In a chain hoist, a load chain runs over a pocketed sheave, and links could ride up out of the pockets. Two rollers, one each side of the top, must prevent it.

- Roller axis: parallel to the sheave's, 45.25 mm from it.
- Sheave: 64 mm over the rim, 31.4 mm wide.
- Chain: 7.1 mm wire. Flat links are 23.5 mm wide and lie below the rim; upright links run in the middle plane and reach a radius of 39.2 mm.
- Side plates: 40 mm apart, centred on the chain, 5 mm thick, with 8 mm holes for the roller. Their outer faces must stay clear.
- Load: only the push of a link that rides up. It turns slowly, in dust, with little grease.
- 6,000 a year.

The roller must stand close to the rim yet let the upright links by, so I give it two 22 mm lands with a 10 mm waist between. The lands run 2.25 mm off the rim, much less than the 7.1 mm wire, so a flat link can't climb out. The waist is 10 mm wide and leaves about 1 mm over the upright links.

It turns on its own 7.6 mm journals in the plates' 8 mm holes, so there is no separate pin or bearing; the load is small and the speed low. Beside each land a 12 mm collar meets the plate, which keeps the rubbing radius small, with 0.7 mm of play at each end. With the roller midway, the journals stop 1 mm short of the plates' outer faces, for 48 mm overall. Stopping only 0.2 mm short would be too little: when the roller shifts by its 0.7 mm of play, one end would stand 0.5 mm out of its plate. As it is, the ends stay at least 0.3 mm inside, and at least 3.3 mm of each journal stays in its hole. Everything is round about one axis, so it is turned from C45 bar in one piece.

The model, in CadQuery:

```python
"""Guide roller."""

import cadquery as cq

GAP, PLATE_T = 40, 5
FACE = GAP / 2 + PLATE_T
JOURNAL_D = 8  # holes in the side plates; the journals are thinner by twice PLAY
ROLLER_D = 22
ROLLER_W = 33
ROLLER_WAIST = 10
ROLLER_COLLAR = 12
PLAY = 0.2
ROUGH_PLAY = 0.7
END_ROOM = 0.3  # from a journal's end to its plate's outer face, with the roller shifted by ROUGH_PLAY

INSIDE, JOURNAL = GAP / 2 - ROUGH_PLAY, JOURNAL_D - 2 * PLAY

# shaft with chamfered ends
shaft = cq.Workplane("XY").cylinder(2 * (FACE - ROUGH_PLAY - END_ROOM), JOURNAL / 2).faces("|Z").edges().chamfer(0.5)
collar = cq.Workplane("XY").cylinder(2 * INSIDE, ROLLER_COLLAR / 2)
roller = cq.Workplane("XY").cylinder(ROLLER_W, ROLLER_D / 2)

# groove around the waist
groove = cq.Workplane("XY", origin=(0, 0, -5)).circle(ROLLER_D).circle(ROLLER_WAIST / 2).extrude(10)

result = shaft.union(collar).union(roller).cut(groove)
```
